Needed: 200,000 bearings a year for the output shaft of a small indoor servo.

The bearing sits in a glass-filled nylon lid, in a round seat 9.0 mm across and 2.3 deep, pushed in from the open end up to a shoulder with a 6.3 mm hole. A bead 0.08 mm high stands in the seat's mouth, ending 0.5 mm in, and should hold the bearing if its grip relaxes. The shaft is acetal, 5.93 mm, and turns at up to 56 rpm with 43 N sideways at worst. Its hub, 6.7 mm across, runs 0.2 mm from the bearing's open end and may touch it. Both end faces must therefore be free of anything proud. Assembly should not have to check which way up it goes.

Unfilled PA6 spares the acetal shaft from glass fibres. The load is light: 43 N / (5.93 x 2.2 mm) = 3.3 MPa, so a plain ring 2.2 mm long is enough.

The outside is 9.05 mm, 0.05 tight in the seat. The press closes the bore by about 0.04 mm, so I mould it at 6.05 and keep about 0.08 mm of play on the shaft.

Both outer edges have 0.4 mm chamfers. Either end can lead past the bead and stop against the shoulder, so the ring fits either way up. Once home, the lower chamfer lies over the bead and is caught by it.

The ring is injection moulded, and its gate must leave a scar somewhere. A notch 1.4 mm wide and 0.5 deep in one face sinks it clear of both shoulder and hub.

The model, in CadQuery:

```python
"""Output bush. Plain bearing, pressed into the lid either way up, past the bead and up to the shoulder"""

import cadquery as cq

BUSH_BORE = 6.05
BUSH_SEAT_D = 9
BUSH_H = 2.2
BUSH_PRESS = 0.05
BUSH_CHAMFER = 0.4
GATE_NOTCH_W, GATE_NOTCH_H = 1.4, 0.5  # it sinks the scar of the bush's gate
ON_BASE = (True, True, False)

bush = (
    cq.Workplane("XY")
    .circle((BUSH_SEAT_D + BUSH_PRESS) / 2)
    .extrude(BUSH_H)
    .edges("%CIRCLE")
    .chamfer(BUSH_CHAMFER)
    .faces(">Z")
    .workplane()
    .hole(BUSH_BORE)
)

# Notch that keeps the gate's scar off the lid's shoulder and the output gear's hub
notch = (
    cq.Workplane("XY")
    .box(BUSH_SEAT_D, GATE_NOTCH_W, GATE_NOTCH_H, centered=ON_BASE)
    .translate((BUSH_SEAT_D / 2, 0, 0))
)
bush = bush.cut(notch)

result = bush
```
